Close the rear of a free-standing hospital cabinet, 1,200 mm wide and 2,350 mm high. Measure from the floor and from the cabinet's middle, seen from the front.

- The frame behind has three level rails, with M4 threads 420 mm to each side of the middle, at heights of 60, 1,007 and 2,308 mm.
- The right side skin's inner face is at 598 mm.
- On the left, a hinged side panel folds round the corner and ends at 580 mm. It must open without rubbing.
- The roof's underside is at 2,348 mm.
- No load but its own weight. It comes off only for rare work. The cabinet weighs 3.1 tonnes and is bolted to the floor, so it can't be drawn out: room for two people is left behind it.
- It is wiped with disinfectant. 40 a year.

Nothing loads this panel and the rails hold it flat, so it is one plain sheet of 2 mm 304, laser-cut without a fold. The steel needs no paint to stand the disinfectant.

It is 1,176 mm wide and 2,344 mm high, so it comes whole from a standard 1,250 x 2,500 mm sheet and has no seam. The right edge meets the side skin at 598 mm. The left edge stops at 578 mm, 2 mm short of the hinged panel's fold. There are also 2 mm at the floor and under the roof.

Six 5 mm holes match the rails' M4 threads. The extra 1 mm lets the sheet shift only 0.5 mm each way, and a welded frame of this height can be out by 2 mm or more. So the rails' threads must be drilled and tapped after the frame is welded, at marks made through the sheet's own holes while it is held in place against the right side skin.

The sheet weighs 1.176 x 2.344 x 0.002 x 7,900 = 44 kg. Two people should lift it, which is acceptable for a panel that seldom comes off.

The part in build123d (millimetres):

```python
"""Back panel."""

from build123d import *

WIDTH, DEPTH, HEIGHT = 1200, 880, 2350
SKIN, SEAM = 2, 2
TUBE_SIDE = 80
FOOT_RAIL = 60
TABLE_RAIL = 1007
TOP_RAIL = HEIGHT - SKIN - TUBE_SIDE / 2
BACK_SCREW_X = 420
PANEL_FOLD = 20
Y = Vector(0, 1, 0)
Z = Vector(0, 0, 1)
CUT = Mode.SUBTRACT


def outline(points):
    """A sketch through (u, v) points; a third number rounds that corner, or chamfers it if negative."""
    with BuildSketch() as sketch:
        Polygon(*[p[:2] for p in points], align=None)
        for u, v, size in (p for p in points if len(p) == 3):
            corner = sketch.vertices().sort_by_distance((u, v, 0))[0]
            fillet(corner, size) if size > 0 else chamfer(corner, -size)
    return sketch.sketch


def block(xs, ys, zs, mode=Mode.ADD):
    with Locations((sum(xs) / 2, sum(ys) / 2, sum(zs) / 2)):
        Box(*(abs(b - a) for a, b in (xs, ys, zs)), mode=mode)


def turned(profile, mode=Mode.ADD):
    """Revolves (radius, z) points about Z."""
    revolve(Plane.XZ * outline(profile), Axis.Z, mode=mode)


def aim(at=(0, 0, 0), z=Z, x=None):
    return Plane(origin=at, z_dir=z, x_dir=x).location


def sink(profile, places, along):
    with BuildPart(mode=Mode.PRIVATE) as tool:
        turned(profile)
    add([aim(at, along) * tool.part for at in places], mode=CUT)


def hole(places, along, d, deep, point=False):
    """Plain holes; a blind one may end in the drill's point."""
    sink([(0, 0), (d / 2, 0), (d / 2, deep), (0, deep + 0.3 * d * point)], places, along)


BACK_RAILS = (FOOT_RAIL, TABLE_RAIL, TOP_RAIL)

with BuildPart() as panel:
    block((PANEL_FOLD + SEAM - WIDTH / 2, WIDTH / 2 - SKIN), (DEPTH - SKIN, DEPTH), (SEAM, HEIGHT - SKIN - SEAM))
    hole([(side * BACK_SCREW_X, DEPTH, z) for side in (-1, 1) for z in BACK_RAILS], -Y, 5, SKIN)

result = panel.part
```
